This is the swinging lever of adjustable pliers: lower jaw, hub and handle in one. Measure from the pivot axis and from the plane where it laps the fixed lever, which fills the 6.75 mm behind.

A 6.4 mm journal carries it. The journal's 14.8 mm head must sit flush, 6.75 mm in front of the plane, with its underside at 5.08 mm and the edge there rounded 0.5 mm. From there the journal can float 0.14 mm forward. Round the journal lies a locking ring, 18.4 mm outside, 9.4 mm inside and 2 mm thick, with 0.5 mm chamfers on its front edges, resting on the plane. It must be able to lift 1.5 mm and no more.

The toothed face is 9.7 mm from the axis and comes parallel to the fixed jaw when the lever is opened 8°. To stop an empty squeeze, the fixed lever offers a wall that reaches 4.25 mm behind the plane, on the handle side.

The hand gives 400 N at 150 mm, which puts 2.2 kN on the ring or 4 kN on the stop. A grip slides on from the end. We need 100,000 a year, for wet and gritty work.

Jaw, hub and handle share one load path, so they are one drop forging in 42CrMo4, hardened to 50 HRC. The running faces are milled before hardening, with play to survive the quench, and the teeth are broached.

From the back I mill a ring-shaped pocket, 18.6 mm across and 3.5 mm deep. Its wall pushes on the locking ring, and its floor ends the 1.5 mm lift. The boss left in the middle is 9 mm across and carries the 6.5 mm bore, so the journal has support right through the hub. A 15 mm counterbore, 1.7 mm deep, takes the head flush.

The stop is a crowned shoulder at the edge of the lapped area, about 19 mm from the axis. It is cut back to 3.75 mm behind the plane, which leaves 0.5 mm over the floor of the ledge that it meets.

The handle narrows to 3.6 mm at its end so that the grip can slide on.

CAD program (CadQuery, mm):

```python
"""Pivot half."""

from math import copysign, degrees, radians, sqrt, tan
import cadquery as cq

HALF_THICK = 6.75  # 13.5 over the joint
MILL_STOCK, GRIND_STOCK = 1.2, 0.2
FORGED = HALF_THICK + GRIND_STOCK
NOSE_TAPER = [(47, 4, 0), (25, FORGED, 80)]
DRAFT, EDGE_ROUND, FOOT_ROUND = 5, 0.6, 2
ROOT_ROUND = 0.5  # in the corners of pockets and steps, against quench cracks
SLOT_ANGLE = 46.5
SLOT = cq.Location((0, 0, 0), (0, 0, 1), -SLOT_ANGLE)
TONGUE_D = 18.4
JAW_GAPE = 8  # the jaws are parallel when opened this far
LOWER_FACE = 9.7
LOWER_JAW = (
    SLOT
    * cq.Location((0, 0, 0), (0, 0, 1), 90 + JAW_GAPE)
    * cq.Location((0, 0, 0), (1, 0, 0), -90)
    * cq.Location((0, 0, LOWER_FACE))
)
JAW_ROOT, JAW_LONG = 17.5, 30
LOWER_GULLET = 19.9
TOOTH_PITCH = 2.25
GULLETS = range(11), 0, 35, 0.85  # 90 degree vees: which teeth, angle across the jaw, slope toward the nose, depth
CROSSHATCH = range(1, 10), 30, 30, 0.6


def uv(u, v, radius=0):
    """A corner measured along (u) and across (v) the fixed lever's slot, which runs 46.5 degrees below +x, square to the fixed jaw."""
    x, y, _ = (SLOT * cq.Location((u, v, 0))).toTuple()[0]
    return x, y, radius


LEDGE_Z = -4.25
PIVOT_OUTLINE = [
    (-15.5, 18.2, 18.5), (-15.5, -18, 100), (-14.8, -36, 100), (-15.1, -48, 100),  # hub and outer edge
    (-14.2, -80, 200), (-7.3, -135, 200), (-3.9, -176, 1.4), (-0.3, -176, 1.4), (0.2, -85, 200),  # tang
    (1.9, -59, 100), (6.3, -22.5, 35), (15.9, -2, 10), (15.6, 6, 8), (20.6, 16, 30),  # inner edge
    (23.4, 38.4, 1.4), (18.7, 42, 1.4), (5, 24, 1.4), (5, 18.2, 0.8)]  # jaw
PIVOT_SIDE = [(-30, FORGED, 40), (-53, 4.6, 40), (-178, 1.8, 0)]
BEVEL_ANGLE = 20
BEVEL_CREASE = [(25, 43, 4.5), (18.7, 35, 5.6), (13.5, 25, 6.6), (9, 12, 6.75), (8.4, 0, 6.75), (3, -15, 6.75), (-4.5, -31, 6.75), (-5.8, -43, 5.6), (-7, -56, 4.5)]
BEVEL_END = (-1.8, -178, 1.8)
ISLAND = [(0, 0, 9.5), (-3.6, -19.2, 3.7)]  # a teardrop is two circles (x, y, radius)
DISH_RIM = [(2.7, 0, 14.4), (-6, -31.2, 1)]
DISH_FLOOR, DISH_Z = [(0, 0, 9.9), (-4.2, -22, 2.6)], 5
JAW_WALL = [(3, 26, 0), (3, 13.7, 5), (26, 8, 0)]
STOP_WALL = [uv(26, -12), uv(19.3, -8.1, 1.5), uv(16.9, -7.7, 12), uv(12, -8.5, 8), (-22, -11, 0)]  # its crown lands on the fixed lever's wall with the grips over 10 apart
LAP = [(-22, 26, 0), *JAW_WALL, (26, -27, 0), *STOP_WALL]  # room for the fixed lever on the back
STEP = [uv(30, -12.3), uv(2, -12.3), uv(2, -4), uv(30, -4)]  # the crown passes over the ledge
STEP_Z = LEDGE_Z + ROOT_ROUND
HEAD_BORE = 15
BORE, BOSS_D, HEAD_DEPTH = 6.5, 9, 1.7
PLAY = 0.2
END_PLAY = 0.03
LEAD_IN = 0.5
TONGUE_THICK, STROKE = 2, 1.5
POCKET_D = TONGUE_D + PLAY
POCKET_Z = TONGUE_THICK + STROKE


def outline(corners, z=0, inset=0):
    """The edges of an outline with its own radius at each corner, drawn in by an inset."""
    points = [cq.Vector(x, y, z) for x, y, _ in corners]
    following = points[1:] + points[:1]
    area = sum(a.cross(b).z for a, b in zip(points, following))
    up = cq.Vector(0, 0, copysign(1, area))
    bends = []
    for i, (point, after) in enumerate(zip(points, following)):
        way_in, way_out = (point - points[i - 1]).normalized(), (after - point).normalized()
        sine, cosine = way_in.cross(way_out).dot(up), way_in.dot(way_out)
        corner = point + (up.cross(way_in) + up.cross(way_out)) * (inset / (1 + cosine))
        radius = corners[i][2]
        if radius:
            radius -= copysign(inset, sine)
            reach = radius * abs(sine) / (1 + cosine)
            crown = (way_out - way_in).normalized() * (radius * (sqrt(2 / (1 + cosine)) - 1))
            bends.append((corner - way_in * reach, corner + crown, corner + way_out * reach))
        else:
            bends.append((corner,))
    edges = []
    for bend, after in zip(bends, bends[1:] + bends[:1]):
        if len(bend) == 3:
            edges.append(cq.Edge.makeThreePointArc(*bend))
        edges.append(cq.Edge.makeLine(bend[-1], after[0]))
    return edges


def teardrop(circles, z, inset=0):
    """Two circles and their tangents."""
    (a, ra), (b, rb) = [(cq.Vector(x, y, z), r - inset) for x, y, r in circles]
    way, lean = (b - a).normalized(), (ra - rb) / (b - a).Length
    left, right = [way * lean + way.cross(cq.Vector(0, 0, s)) * sqrt(1 - lean**2) for s in (1, -1)]
    return [
        cq.Edge.makeThreePointArc(a + right * ra, a - way * ra, a + left * ra),
        cq.Edge.makeLine(a + left * ra, b + left * rb),
        cq.Edge.makeThreePointArc(b + left * rb, b + way * rb, b + right * rb),
        cq.Edge.makeLine(b + right * rb, a + right * ra),
    ]


def prism(corners, z, to):
    """Extrudes an outline from the level z to another."""
    wire = cq.Wire.assembleEdges(outline(corners, z))
    return cq.Solid.extrudeLinear(wire, [], cq.Vector(0, 0, to - z))


def slab(profile):
    """What lies inside a side view (y, z, radius)."""
    return prism(profile, 0, 120).moved(cq.Location(cq.Plane.named("YZ", (-60, 0, 0))))


def rear(profile):
    """The rear edge of a side view that is symmetric."""
    return [(y, -z, r) for y, z, r in reversed(profile)]


def drafted(shape, corners, z, to):
    """Extrudes an outline or a teardrop from the level z to another, narrowing by the draft."""
    base = shape(corners, z)
    top = shape(corners, to, abs(to - z) * tan(radians(DRAFT)))
    faces = [cq.Face.makeFromWires(cq.Wire.assembleEdges(edges)) for edges in (base, top)]
    for low, high in zip(base, top):
        a, b = low.startPoint(), high.startPoint()
        if low.geomType() == "LINE":
            wall = cq.Wire.makePolygon([a, low.endPoint(), high.endPoint(), b], close=True)
            faces.append(cq.Face.makeFromWires(wall))
        else:  # a corner is part of a cone
            centre = low.arcCenter()
            section = cq.Wire.makePolygon([centre, a, b, high.arcCenter()], close=True)
            axis = (a - centre).cross(low.tangentAt(0)).normalized()
            angle = degrees(low.Length() / low.radius())
            wedge = cq.Solid.revolve(cq.Face.makeFromWires(section), angle, centre, centre + axis)
            faces += [face for face in wedge.Faces() if face.geomType() == "CONE"]
    return cq.Solid.makeSolid(cq.Shell.makeShell(faces))


def rim(part):
    """The edges round the front of a forging."""
    edges = [edge for face in part.faces().vals() if face.normalAt().z > 0.8 for edge in face.Edges()]
    return [edge for edge in edges if sum(edge.isSame(other) for other in edges) == 1]


def recess(block, foot):
    """The room of a step or pocket in the back, rounded at its foot."""
    return cq.Workplane(obj=block).faces(">Z").edges().fillet(foot)


def vees(jaw, first, cut):
    """The root of each vee of one cut: y runs along it, and its flanks lie on x and z."""
    teeth, angle, slope, depth = cut
    return [
        jaw
        * cq.Location((first + n * TOOTH_PITCH, 0, -depth))
        * cq.Location((0, 0, 0), (0, 0, 1), angle)
        * cq.Location((0, 0, 0), (0, 1, 0), -slope)
        for n in teeth
    ]


def cut_jaw(part, jaw, first):
    """Flattens a jaw, then cuts its gullets and the crosshatch."""
    corner = (False, True, False)
    flat = cq.Workplane("XY").box(JAW_LONG, 3 * HALF_THICK, 2, centered=corner).val()
    part = part.cut(flat.moved(jaw * cq.Location((JAW_ROOT, 0, 0))))
    vee = cq.Workplane("XY").box(1.6, 3 * HALF_THICK, 1.2, centered=corner).val()
    for cut in (GULLETS, CROSSHATCH):
        for place in vees(jaw, first, cut):
            part = part.cut(vee.moved(place))
    return part


def pivot_forging():
    """Lower jaw, hub and tang as forged and trimmed."""
    side = NOSE_TAPER + PIVOT_SIDE
    slope = cq.Vector(1, 0, -tan(radians(BEVEL_ANGLE)))
    *crease, end = [(y, z - x * slope.z) for x, y, z in (*BEVEL_CREASE, BEVEL_END)]
    section = (
        cq.Workplane("YZ")
        .spline(crease)
        .lineTo(*end)
        .lineTo(end[0], 20)
        .lineTo(crease[0][0], 20)
        .close()
        .val()
    )
    bevel = cq.Solid.extrudeLinear(section.translate(slope * -26), [], slope * 52)

    forging = cq.Workplane(obj=drafted(outline, PIVOT_OUTLINE, 0, HALF_THICK + 1))
    forging = forging.intersect(slab(side + rear(side)))
    forging = forging.newObject(rim(forging)).fillet(EDGE_ROUND)
    forging = forging.cut(bevel)
    forging = forging.union(forging.mirror("XY"))  # the back is bevelled like the front
    dish = [teardrop(DISH_FLOOR, DISH_Z), teardrop(DISH_RIM, HALF_THICK + 2 * GRIND_STOCK)]
    forging = forging.cut(cq.Solid.makeLoft([cq.Wire.assembleEdges(edges) for edges in dish]))
    forging = forging.union(cq.Workplane(obj=drafted(teardrop, ISLAND, DISH_Z, FORGED)))
    forged_lap = [(x, y + MILL_STOCK * (y < 0), r) for x, y, r in LAP]  # leaves stock on the pinch stop
    room = drafted(outline, forged_lap, -HALF_THICK - 1, END_PLAY - MILL_STOCK)
    return forging.cut(recess(room, FOOT_ROUND))


pocket = (  # for the locking ring, or tongue, round a boss that carries the bore
    cq.Workplane("XY", origin=(0, 0, -HALF_THICK - 1))
    .circle(POCKET_D / 2)
    .circle(BOSS_D / 2)
    .extrude(HALF_THICK + 1 + POCKET_Z)
    .val()
)
half = pivot_forging()
for block in (prism(LAP, -HALF_THICK - 1, END_PLAY), prism(STEP, -HALF_THICK - 1, STEP_Z), pocket):  # milled from the back
    half = half.cut(recess(block, ROOT_ROUND))
seat = cq.Workplane("XY", origin=(0, 0, HALF_THICK - HEAD_DEPTH))
half = half.cut(seat.circle(HEAD_BORE / 2).extrude(HEAD_DEPTH + 1).faces("<Z").edges().fillet(ROOT_ROUND))  # seat of the pin's head
half = (
    half.copyWorkplane(cq.Workplane("XY", origin=(0, 0, HALF_THICK - HEAD_DEPTH)))
    .pushPoints([(0, 0)])
    .cskHole(BORE, BORE + 2 * LEAD_IN, 90, HALF_THICK)
)
half = cut_jaw(half, LOWER_JAW, LOWER_GULLET)
half = half.intersect(cq.Workplane("XY").box(500, 500, 2 * HALF_THICK))  # takes the stock off the front and the back

result = half
```
